This part closes a wrist motor and holds the shaft's rear bearing, 26 × 5 mm, from 2.5 mm below the housing's deck to 2.5 mm above it. The deck surrounds a 50.06 mm motor bore, which must centre the part; the windings, from 18.8 mm radius outward, end 2 mm below it, and the shaft's shoulder, of 13.8 mm radius, 3 mm below it. Three M3 threads lie on a 30 mm radius at 60°, 180° and 300°, inside a wall of 35.5 mm radius. A four-armed brake star of 26 mm radius spins from 4.6 mm above the deck, on a 22.6 mm collar that turns inside this part, and wires pass at 0°, which must not touch it. A brake pin with a 10 mm head rises at 135°, 29 mm out. A circuit board 22 mm above the deck stands on three 18 mm standoffs, whose studs go through this part into the M3 threads; it needs two 2 mm locating pins, 29.7 mm out at ±40°. The bearing takes 60 N endways and, in a brake stop, an estimated 480 N sideways. 18,000 a year.

Bearing seat, wire guard and the posts for the board's pins all belong to one shape, and at 18,000 a year a small die-casting tool pays for making them together in A380.

The plate is 4 mm thick on the deck, with three ears for the standoffs' studs. A pilot reaches 1.5 mm into the motor bore with about 0.015 mm of play all round. It is turned in the same chucking as the bearing seat, so the shaft runs true to the motor. A lip 1.5 mm thick behind the bearing takes the 60 N; sideways, 480 N over 26 × 5 mm presses the seat by only 3.7 MPa.

Between star and wires stands a fence 7 mm high, 1 mm clear of the star, from −40° to +40°. It ends in two posts, drilled 5 mm deep for the board's pins. Fence and posts have 1.3° of draft. A round notch about 12 mm wide in the rim lets the brake pin through.

CAD program (build123d, mm):

```python
"""Small end shield, drawn in the joint's frame: the housing's deck is at z = 7, the circuit board lies toward +z, and 0 degrees is +x."""

import functools
import math
from build123d import *

RATIO = 101
EFFICIENCY = 0.72
SLIP = 0.015
BOND = 0.03
SPIGOT_PLAY = 0.05
RING_STRETCH = 0.4
LEAD = 0.5
DRAFT, STOCK = 1.3, 0.4  # of the die castings' cores; machining stock
CLEAR = {3: 3.4, 4: 4.5, 5: 5.5, 6: 6.6, 8: 8.5}
SPIGOT_R = 33
BAND_R = 36.5
WEAR_T = 1
SHIELD_T = 4
PILOT = 1.5
EAR_W = 8
BOARD_T = 1.6
PLATE_T = 1.5
FENCE_T = 1.6
FENCE_H = 7
PEG_D = 2
PEG_SEAT = 5
PEG_PRESS = 0.01
PEG_POST_D = 4.4
LOW_POST = 18
MID_POST = 6
TOP_POST = 10
STAR_T = 1.5
STAR_LIFT = 0.6
SHIM_T = 0.5
PIN_HEAD_D = 10
READER_T = 0.9
READER_OUT = 0.5  # the motor's reader lies outside its ring's rim, where the field turns in the chip's plane: 33 mT radial, 39 tangential
TRACK_SPACING = 3.6  # iC-MU and iC-MU150 have two rows of Hall sensors so far apart, one to each side of the chip's centre: the outer reads the master track, the inner the nonius track
NONIUS_GAP = 0.4
POLE_RING_T = 3
NONIUS_T = 1.3
WRIST_PINS = ["+48V", "GND", "BUS_A", "+48V", "GND", "BUS_B"]


class Size:
    """One size of joint. Its frame: origin where the axes cross, z toward the cap, x toward the side port."""

    def __init__(s, **sizes):
        vars(s).update(sizes)
        s.mouth = s.ring_w / 2 + WEAR_T - s.seam
        s.gear_seat = s.gear_face + s.gear_l
        s.bolt_face = s.gear_seat - s.brim_t - s.race_w
        s.seal_top = s.floor - 2
        s.shield_top = s.deck + SHIELD_T
        s.rear_bearing = s.shield_top - PILOT - s.bearing_w
        s.front_bearing = s.gear_face - s.bearing_w
        s.axle_foot = s.hub_end + 1
        s.bush_r = s.axle_bore_r - 0.5
        s.star = s.shield_top + STAR_LIFT
        s.shim = s.star + STAR_T + s.wave_h
        s.clip = s.shim + SHIM_T
        s.shaft_end = s.clip + s.clip_t + 3.5
        s.tail = s.shaft_end + 0.7
        s.board = s.shield_top + LOW_POST
        s.pole_ring = s.board - READER_T - s.reader_gap - POLE_RING_T
        s.reader = polar(s.pole_r + READER_OUT, s.reader_angle)
        s.nonius = s.board - READER_T - NONIUS_GAP - NONIUS_T
        s.master_track_r = s.pole_pairs * s.pole_length / math.pi  # the reader's pole length holds on this track
        s.nonius_track_r = s.master_track_r - TRACK_SPACING
        s.between_tracks = round(s.master_track_r - TRACK_SPACING / 2, 1)  # radius of the reader's centre, and of the middle of the disc's face
        s.axle_top = s.board + BOARD_T + 3.8
        s.shaft_screws, s.axle_screws = s.shaft_end - 1.4, s.board + BOARD_T + 2
        s.peg_top = s.board - LEAD
        s.pegs = [polar(s.star_r + 3.7, way * s.peg_angle) for way in (1, -1)]
        s.plate = s.board + BOARD_T + MID_POST
        s.cap_floor = s.plate + PLATE_T + TOP_POST
        s.rated = min(s.average, math.floor(s.torque * RATIO * EFFICIENCY))  # what the gear bears and the motor gives without end
        s.posts = [polar(s.post_r, a) for a in s.post_angles]
        s.pin = polar(s.pin_r, s.pin_angle)
        s.rim = Plane((0, 0, s.rim_z), x_dir=(1, 0, tan(s.rim_slope)), z_dir=(-tan(s.rim_slope), 0, 1))


def tan(degrees):
    return math.tan(math.radians(degrees))


def polar(r, degrees):
    return r * math.cos(math.radians(degrees)), r * math.sin(math.radians(degrees))


SMALL = Size(
    name="Small", r=38.5, port_r=37.7, blend=5, seam=48, ring_w=8, ring_r=38.2, ring_bore_r=BAND_R - RING_STRETCH,
    rim_z=27, rim_slope=22, crown=60, cap_taper=4, cap_round=9, cap_boss=2.2, cap_screw=6,
    post_r=30, post_angles=(60, 180, 300),
    gear=14, gear_r=35, gear_face=-41, gear_l=23.5, brim_t=2.5, brim_r=28.5, race_w=12, roller_d=3, rollers=36,  # gear unit
    spline_r=25, spline_w=7, pitch_r=18, cam_bore_r=9, ball_d=3, average=11, torque=0.25, amps=2, peak=28,
    m=3, bolts=8, bolt_start=22.5, bolt_r=32, bolt_l=20, out_bolt_r=21.5, out_bolt_l=16,
    flange_r=SPIGOT_R - SPIGOT_PLAY, flange_t=4, hub_r=16, hub_end=-53, axle_r=6, axle_bore_r=4.5,  # output flange
    room_r=35.1, floor=-12.5, floor_t=3, sleeve_r=27.5, deck=7, seal_r=14, seal_w=4, seal_hub_r=16.2,  # housing
    motor_r=25, motor_bore_r=17.5, rotor_bore_r=13, stack_z=-7, stack=8, overhang=2, coil=4, coil_rim=1.6,  # motor
    journal_r=8.5, bearing_r=13, bearing_w=5, inner_ring_r=9.95, land_r=11, shaft_bore_r=6.5, bearing="6803", preload_t=0.25, preload_free=3.7,
    star_r=26, star_hub_r=12.5, arm_w=5.5, pin_r=29, pin_angle=135, clip_t=1, clip_r=8.1, clip_slot=1.1,  # brake
    wave_w=3, wave_t=0.25, wave_turns=4, wave_h=1.5, wave_free=2.6, shim_r=12,  # its clutch is set to slip at 0.3 to 0.36 N m
    tail_bearing="6701", tail_r=9, pole_pairs=32, pole_length=1.5, nonius_reader="iC-MU150", bits=19, peg_angle=40,  # output's encoder
    pole_bore_r=19.5, pole_r=22, reader_gap=1.6, reader_angle=180,  # motor's encoder
    board_r=33.8, board_flat=27, eye_r=9.8, plate_r=34.2, bay_x=8, bay_w=41,  # electronics
    sockets={"J1": (20, -1.25, 0), "J2": (19, 10, 0), "J3": (17.5, -11, 90), "J4": (12.5, 18, 0)}, pad=(-4, -18.5, 20, 12),
    bus={"J1": ["FUSED", "GND", "BUS_A", "-", "FUSED", "GND", "BUS_B", "-"], "J2": WRIST_PINS}, fuse=3.5,  # two open ways make the outlet's plug too long for the inlet
    tab=-2, wire_gap=(31, 9), loop=22, clip_z=33, clip_bore=2.7, phases="UVW", phase_wire="AWG22 PTFE", leads={"tie": 31, "motor": 70, "brake": 45, "clip": 28},  # wiring
)
UP = (Align.CENTER, Align.CENTER, Align.MIN)
DOWN = (Align.CENTER, Align.CENTER, Align.MAX)


def section(points, plane=Plane.XZ):
    """A closed outline through (radius, height) points; a third number rounds that corner."""
    with BuildSketch(plane) as sketch:
        with BuildLine():
            Polyline(*[p[:2] for p in points], close=True)
        make_face()
        for p in points:
            if len(p) == 3:
                fillet(sketch.vertices().sort_by_distance((p[0], p[1], 0))[0], p[2])
    return sketch.sketch


def band(inner, outer, low, high):
    return section([(inner, low), (outer, low), (outer, high), (inner, high)])


def holes(points, top, d, depth):
    with Locations(*[(x, y, top) for x, y in points]):
        Cylinder(d / 2, abs(depth), align=DOWN if depth > 0 else UP, mode=Mode.SUBTRACT)


def lean(length):
    return length * tan(DRAFT)


def seat(r, mouth, floor, inner):
    """A bored seat with its lead-in, from the mouth to the inner edge of its shoulder."""
    return [(r + LEAD, mouth), (r, mouth + math.copysign(LEAD, floor - mouth)), (r, floor), (inner, floor)]


def bored(points, plane=Plane.XZ, axis=Axis.Z):
    revolve(section([(0, points[0][1]), *points[:-1], (0, points[-1][1])], plane), axis, mode=Mode.SUBTRACT)


def shield_bore(s):
    return [*seat(s.bearing_r + SLIP, s.rear_bearing, s.rear_bearing + s.bearing_w, s.bearing_r - 1.2), (s.bearing_r - 1.2, s.shield_top)]


def shield_outline(s):
    with BuildSketch(Plane.XY.offset(s.shield_top)) as outline:
        Circle(s.sleeve_r)
        with Locations(*[Rot(0, 0, a) * Pos(s.post_r / 2, 0) for a in s.post_angles]):
            SlotCenterToCenter(s.post_r, EAR_W)
        fillet(outline.vertices().filter_by(lambda v: abs(math.hypot(v.X, v.Y) - s.sleeve_r) < 0.01), 2)
    return outline.sketch


def fence(s):
    """A wall between the brake star and the wires in the port, which ends in the two posts for the board's pins."""
    inner, top, under, post = s.star_r + 1, s.shield_top + FENCE_H, s.deck - STOCK, PEG_POST_D / 2 + lean(s.peg_top - s.shield_top)
    outer, slope = inner + FENCE_T + 2 * lean(FENCE_H), lean(FENCE_H)
    wall = [(inner - 2, under), (outer - slope, under), (outer, s.shield_top), (outer - slope, top), (inner + slope, top), (inner, s.shield_top), (inner - 2, s.shield_top)]
    revolve(section(wall, Plane.XZ.rotated((0, 0, -s.peg_angle))), revolution_arc=2 * s.peg_angle)
    with Locations(*[(x, y, s.shield_top) for x, y in s.pegs]):
        Cone(post, PEG_POST_D / 2, s.peg_top - s.shield_top, align=UP)
        Cone(post - slope, post, s.shield_top - under, align=DOWN)
    split(bisect_by=Plane.YZ.offset(outer - 0.1), keep=Keep.BOTTOM)  # where the gate is trimmed off


@functools.cache
def shield_casting(s):
    under, hub, bore, eye = s.deck - STOCK, s.bearing_r + 3, s.bearing_r - STOCK, s.bearing_r - 1.2 - STOCK
    with BuildPart() as shield:
        extrude(shield_outline(s), amount=under - s.shield_top, taper=2)
        fence(s)
        pilot = s.motor_r + STOCK
        revolve(section([(0, s.deck), (pilot + 0.1, s.deck), (pilot, s.deck - PILOT), (pilot - 2.5, s.deck - PILOT), (pilot - 2.7, under), (hub + 0.2, under), (hub, s.rear_bearing), (0, s.rear_bearing)]))
        ledge = s.rear_bearing + s.bearing_w - STOCK
        bored([(bore, s.rear_bearing), (bore - 0.35, ledge), (eye, ledge), (eye - 0.15, s.shield_top), (0, s.shield_top)])
        with Locations((*s.pin, s.shield_top)):
            Cone(PIN_HEAD_D / 2 + 1.2, PIN_HEAD_D / 2 + 0.9, SHIELD_T + 2, align=DOWN, mode=Mode.SUBTRACT)  # room for the brake pin
    return shield.part


s = SMALL

with BuildPart() as shield:
    add(shield_casting(s))
    revolve(band(s.motor_r + BOND - SLIP, s.r, s.rear_bearing, s.deck), mode=Mode.SUBTRACT)
    bored([*shield_bore(s), (0, s.shield_top)])
    holes(s.posts, s.shield_top, CLEAR[3], SHIELD_T)
    holes(s.pegs, s.peg_top, PEG_D - PEG_PRESS, PEG_SEAT)

result = shield.part
```
